Each propeller shaft of a toy quadcopter turns in two identical bearings, one at each end of a plastic tube. With four shafts a craft, that makes 480,000 a year.

The shaft is hardened steel, ground to 1.47 mm, and turns at up to 9,000 rpm. Gear forces load the worse bearing with about 0.42 N sideways. Lift pulls a rotating 3.6 mm hub against the lower bearing's outer face with about 0.2 N. At rest the rotor's weight lies on the upper one.

The seats are moulded holes of 3.0 mm, held to ±0.035 mm and 2.2 mm deep from the tube's end. Measured from that end, the rotor's face stands 0.55 mm away when centred, and 0.15 mm of that must stay free as end float. Aim for 0.03 to 0.05 mm of running play. Grease is allowed.

Side pressure is low: 0.42 N over about 1.5 x 2.3 mm is 0.12 MPa, at a surface speed of 0.7 m/s. Greased brass against hardened steel suits that.

At this number, cold heading from wire fits a small flanged sleeve. The slug is upset and hollowed from both ends, then the web is pierced out. Reaming comes last, to 1.5 H7, and gives at least 0.03 mm of play.

The flange is 4 mm across and 0.4 mm thick. It takes the thrust, stops the bush at the tube's end and leaves the 0.15 mm of float. The body goes 2 mm into the 2.2 mm seat, so the flange always lands first.

A knurl of 3.08 mm over its crests grips the plastic. With the knurl held to -0.01/+0.04 mm, the fit stays at least 0.035 mm tight in the largest hole. A chamfer at the inner end starts it straight.

The part in CadQuery (millimetres):

```python
"""Bush. Knurled where it sits in the frame, reamed to H7 last, and greased as the shaft goes in; the flange's seat is at z = 0."""

import cadquery as cq

LEAD = 0.3                      # lead-in chamfers
BUSH_BORE, BUSH_SEAT, BUSH_L = 1.5, 3, 2
BUSH_TIGHT, FLANGE_D, FLANGE_T = 0.08, 4, 0.4
BORE_LEAD = 0.1

r = (BUSH_SEAT + BUSH_TIGHT) / 2
bush = (
    cq.Workplane("XZ")
    .polyline([
        (BUSH_BORE / 2 + BORE_LEAD, FLANGE_T),
        (FLANGE_D / 2, FLANGE_T),
        (FLANGE_D / 2, 0),
        (r, 0),
        (r, LEAD - BUSH_L),
        (r - LEAD / 2, -BUSH_L),
        (BUSH_BORE / 2, -BUSH_L),
        (BUSH_BORE / 2, FLANGE_T - BORE_LEAD),
    ])
    .close()
    .revolve(360, (0, 0), (0, 1))
)

result = bush
```
